First bone of a prosthetic ring finger. Datum: knuckle axis; X to the next joint, Z to the finger's back; hand open, mm.

- Palm: fork 9.6 wide between cheeks of radius 11.5. An upright round nose, radius 7.5, centred 17.5 behind the axis, stops it 5° back. It closes 75°.
- End segment: parallel axis at X 41, pointing 26° down; fork 8.6 wide, cheeks of radius 8.5; closes 82°. A face in its fork, 5 ahead of the axis, stops it 8° back.
- Each joint turns on a rubber bar 6.5 × 2 × 18 along its axis. The forks hold its ends, tilted 30° up from X at the knuckle and 26° down at the next joint. This piece twists the middle. Wind-up when open: 30°, toward opening.
- A 0.8 cord with 23 N passes 9 under the knuckle and 7 under the next axis. The mouths of its channel in this bone lie 9 and 5.4 below the line through both axes.
- Neighbouring fingers leave 21.5 of width.

It grips wet bottles. 60 a year, sized to each wearer.

Both neighbours are forks, so this bone has a tongue at each end, 9 and 8 mm wide, round to 5.8 mm about its axis. That leaves 0.3 mm a side.

The wind-up comes from the slots' angles alone. The knuckle's slot lies along X, 30° from the palm's. The next one is tilted 4° up, 30° from the end segment's. The slots are 6.2 × 1.9 mm and squeeze the bar. Each grips only its middle 2 mm and then widens as a funnel, which guides the bar in and leaves it room to twist.

A swallow-tailed hollow at the back of the knuckle meets the palm's nose, so the open stop also centres the finger. At the next joint the tongue has a flat above its round, 5 mm ahead of the axis, which meets the face in the end segment's fork.

The cord runs in a straight 2.2 mm channel. At the knuckle, 23 N × 9 mm gives about 0.2 N m.

It is printed in PETG, standing on its rear tongue, with a brim and supports: the hollow end touches the bed with only two strips about 0.4 mm wide, and the flat shoulders overhang by over 5 mm a side. The channel is then nearly upright and stays clear, and the skin is smooth. A rubber coat gives grip on wet bottles.

The model, in build123d:

```python
"""Ring base."""

import cmath
import math
from bisect import bisect
from collections import namedtuple
from functools import cache
from build123d import *

GAP = 0.3  # running clearance between printed faces
FAR = 90  # reach of cutting sketches
CORD_WAY_D = 2.2
Digit = namedtuple("Digit", "at yaw pitch base curl middle bend tip size")
DIGITS = {
    "thumb": Digit((83, 48, -25.5), 16, -4, 33, 5, 16, 4, 24, 1.06),
    "index": Digit((128, 22, 3), 9, 16, 35, 30, 20, 28, 23, 1),
    "middle": Digit((130, -2, 5), 11, 4, 40, 28, 24, 25, 24, 0.96),
    "ring": Digit((126, -23.5, 5), 10, -2, 41, 26, 25, 25, 23, 0.94),
    "little": Digit((121, -44, 2), 4, -9, 32, 12, 18, 30, 20, 0.86),
}
FINGERS = list(DIGITS)[1:]
FINGER_SECTIONS = ((10.6, 11, 12), (11, 11.4, 12.3), (10.3, 9.2, 12), (9.9, 9.2, 10.3), (9.1, 8, 9.6), (8.8, 8.4, 8.8), (8.2, 6.2, 9.2))
THUMB_SECTIONS = ((13, 11.5, 12), (13.2, 12.6, 12.6), (11.5, 10, 12), (10, 8.4, 10.6), (10, 8, 11.2), (10.2, 7.8, 11.4), (9.2, 6.6, 10.2))
DIGIT_ROOT, DIGIT_ROUNDING, DIGIT_FULLNESS, TIP_L = 14, 6, 2.25, 10.5
CORD_DEPTHS = {"thumb": (10, 5.8), "index": (9.5, 4.6), "middle": (9.2, 5.4), "ring": (9, 5.4), "little": (8.2, 5.2)}
Knuckle = namedtuple("Knuckle", "close back cheek tongue stop slot")
FINGER_BASE, FINGER_END = Knuckle(75, 5, 11.5, 9, 10, 32), Knuckle(82, 8, 9, 8, 5, 0)
THUMB_BASE, THUMB_END = Knuckle(55, 5, 12, 10, 11, 45), Knuckle(64, 6, 8, 9, 6, 0)
SWALLOW_R, SWALLOW_L = 7.5, 1.2  # the swallow tail of each base segment
TONGUE_R = 5.8
NOTCH_REACH = 30
HINGE_W, HINGE_T = 6.5, 2
Hinge = namedtuple("Hinge", "length grip free waist corner")
HINGES = {"Finger hinge": Hinge(18, 2, 5.6, 4, 1), "Short hinge": Hinge(16.6, 2, 5.2, 3.8, 1), "Thumb hinge": Hinge(20, 4, 5.4, 5, 0.75)}
WIND_UPS = {"thumb": (20, 15), "index": (30, 20), **dict.fromkeys(FINGERS[1:], (30, 30))}
HINGE_SQUEEZE = (0.3, 0.1)
FUNNEL_W, FUNNEL_T, FUNNEL_L = 7.2, 5.2, 2.2


def polar(radius, angle, centre=(0, 0)):
    return (centre[0] + radius * math.cos(math.radians(angle)), centre[1] + radius * math.sin(math.radians(angle)))


def turned(point, angle, centre=(0, 0)):
    u, v = point[0] - centre[0], point[1] - centre[1]
    return polar(math.hypot(u, v), math.degrees(math.atan2(v, u)) + angle, centre)


def outline(*points):
    """A face through these corners, looking up."""
    face = Face(Wire.make_polygon(points))
    return face if face.normal_at().Z > 0 else -face


def sector(start, end, reach=FAR):
    return outline((0, 0), *(polar(reach, start + (end - start) * k / 8) for k in range(9)))


def disc(radius, centre=(0, 0)):
    return Pos(*centre) * Face(Wire.make_circle(radius))


def across(profile, y0, y1):
    """A side profile, drawn in X and Z, as a solid from y0 to y1."""
    return [Solid.extrude(Plane.XZ.offset(-y0) * face, (0, y1 - y0, 0)) for face in profile.faces()]


def bore(start, end, diameter):
    way = Vector(end) - Vector(start)
    return Solid.make_cylinder(diameter / 2, way.length, Plane(start, z_dir=way))


def spot(frame, *point):
    return (frame * Pos(*point)).position


def loop_through(points):
    return Wire([Edge.make_spline(points, periodic=True, parameters=list(range(len(points) + 1)))])


def joints_of(name):
    return (THUMB_BASE, THUMB_END) if name == "thumb" else (FINGER_BASE, FINGER_END)


def second_joint(name):
    """On the base segment: X along the end segment."""
    return Pos(DIGITS[name].base, 0, 0) * Rot(0, DIGITS[name].curl, 0)


@cache
def digit_skin(name):
    """A whole digit in the frame of its base segment, lofted along its bent bones."""
    digit = DIGITS[name]
    table = THUMB_SECTIONS if name == "thumb" else FINGER_SECTIONS
    last_bend = digit.base + digit.middle
    end = last_bend + digit.tip
    stations = (-DIGIT_ROOT, 0, digit.base / 2, digit.base, last_bend - digit.middle / 2, last_bend, end - TIP_L, end + 1)
    bones = ((-FAR, 0, digit.pitch), (0, digit.base, 0), (digit.base, last_bend, -digit.curl), (last_bend, 2 * FAR, -digit.curl - digit.bend))

    def bone(s):
        return sum((min(max(s, a), b) - max(a, 0)) * cmath.rect(1, math.radians(angle)) for a, b, angle in bones)

    def section(s, scale):
        k = bisect(stations, s) - 1
        ease = (1 - math.cos(math.pi * (s - stations[k]) / (stations[k + 1] - stations[k]))) / 2
        half, back, pad = (digit.size * (a + ease * (b - a)) for a, b in zip(table[k], table[min(k + 1, len(table) - 1)]))
        way = bone(s + DIGIT_ROUNDING) - bone(s - DIGIT_ROUNDING)
        middle = sum(bone(s + DIGIT_ROUNDING * i / 5) for i in range(-4, 5, 2)) / 5
        points = []
        for angle in range(-90, 270, 30):
            u, v = polar(1, angle)
            full = scale / (abs(u) ** DIGIT_FULLNESS + abs(v) ** DIGIT_FULLNESS) ** (1 / DIGIT_FULLNESS)
            point = middle + 1j * way / abs(way) * ((back - pad) / 2 + full * v * (back + pad) / 2)
            points.append((point.real, full * u * half, point.imag))
        return loop_through(points)

    count = round((end - TIP_L + DIGIT_ROOT) / 3.5)
    shank = [section(-DIGIT_ROOT + (end - TIP_L + DIGIT_ROOT) * k / count, 1) for k in range(count)]
    dome = [section(end - TIP_L + rise, scale / TIP_L) for scale, rise in (polar(TIP_L, angle) for angle in (0, 20, 38, 55, 70, 83))]
    return Solid.make_loft(shank + dome)


def crease(joint, bend):
    """Angles, from the outer piece's axis, of the two faces on the pad side that meet when the joint is closed."""
    middle = bend / 2 - 90
    return middle - joint.close / 2, middle + joint.close / 2


def hinges_of(name):
    if name == "thumb":
        return "Thumb hinge", "Thumb hinge"
    return "Finger hinge", "Short hinge" if name == "little" else "Finger hinge"


def hinge_slot(angle, length=0):
    """The slot that grips a hinge; length opens it outward."""
    half_w, half_t = (HINGE_W - HINGE_SQUEEZE[0]) / 2, (HINGE_T - HINGE_SQUEEZE[1]) / 2
    return outline(*(turned(p, angle) for p in ((-half_w, -half_t), (half_w + length, -half_t), (half_w + length, half_t), (-half_w, half_t))))


def funnels(angle, throat, mouth):
    """On both sides of a joint: they guide a hinge's nose into a slot that stands askew, and leave its waist room to twist.."""
    knee = throat + math.copysign(FUNNEL_L, mouth - throat)
    flank = ((throat, (HINGE_T - HINGE_SQUEEZE[1]) / 2), (knee, FUNNEL_T / 2), (mouth, FUNNEL_T / 2))
    profile = Plane.YZ.offset(-FUNNEL_W / 2) * outline(*flank, *((y, -z) for y, z in flank[::-1]))
    return [Rot(0, -angle, 0) * Rot(0, 0, side) * Solid.extrude(profile, (FUNNEL_W, 0, 0)) for side in (0, 180)]


def skew(name, k):
    """The angle of a tongue's slot to its cheeks' slots."""
    return WIND_UPS[name][k] if k else -WIND_UPS[name][k]


def tongue_holes(name, k):
    """A tongue grips the middle of its hinge, askew to the cheeks' slots by the wind-up.."""
    joint, hinge = joints_of(name)[k], HINGES[hinges_of(name)[k]]
    angle = joint.slot + skew(name, k)
    return across(hinge_slot(angle), -joint.tongue, joint.tongue) + funnels(angle, hinge.grip / 2, joint.tongue)


def cord_mouths(name, k):
    """Where the cord leaves one face of a joint's crease and enters the other, in the frame of the outer piece."""
    faces = crease(joints_of(name)[k], (DIGITS[name].pitch, DIGITS[name].curl)[k])
    reach = -CORD_DEPTHS[name][k] / math.sin(math.radians(faces[1]))
    return [Vector(x, 0, z) for x, z in (polar(reach, face) for face in faces)]


def base_channel(name):
    return Edge.make_line(cord_mouths(name, 0)[1], spot(second_joint(name), *cord_mouths(name, 1)[0]))


def swallow(joint):
    """The round nose of the hand that a base segment's tail stops on."""
    return Solid.make_cylinder(SWALLOW_R, NOTCH_REACH + 2, Plane((-joint.stop - SWALLOW_R, 0, -1)))


name = "ring"

digit, (first, second) = DIGITS[name], joints_of(name)
knuckle, beyond = Rot(0, -digit.pitch, 0), second_joint(name)
face, rear = 360 + crease(first, digit.pitch)[1] - digit.pitch, first.stop + SWALLOW_L
square = 0.7 * first.cheek if name == "thumb" else first.cheek + GAP  # square above the axis: no feather edge, and the palm's top, a separate cover, lifts off past it
shoulder = disc(first.cheek + GAP) + sector(90 - first.back, face) + outline((-1, 0), (square, 0), (square, FAR), (-1, FAR))
tail = sector(170, face) - disc(TONGUE_R) + outline((-rear, 0), (-rear, FAR), (-FAR, FAR), (-FAR, 0))
far_face = crease(second, digit.curl)[0]
far_shoulder = disc(second.cheek * digit.size + GAP) + sector(far_face, 90 + second.back)
nose = sector(far_face, 80) - disc(TONGUE_R) - outline((0, 0), (second.stop, 0), (second.stop, FAR), (0, FAR))
way = base_channel(name)
with BuildPart() as part:
    add(digit_skin(name))
    for k, (frame, joint, cheeks, middle) in enumerate(((knuckle, first, shoulder, tail), (beyond, second, far_shoulder, nose))):
        half = joint.tongue / 2
        for cut in across(middle, -half - 1, half + 1) + across(cheeks, half, FAR) + across(cheeks, -FAR, -half) + tongue_holes(name, k):
            add(frame * cut, mode=Mode.SUBTRACT)
    add(knuckle * swallow(first), mode=Mode.SUBTRACT)
    add(bore(way @ 0 - (way % 0) * 1.5, way @ 1 + (way % 1) * 1.5, CORD_WAY_D), mode=Mode.SUBTRACT)

result = part.part
```
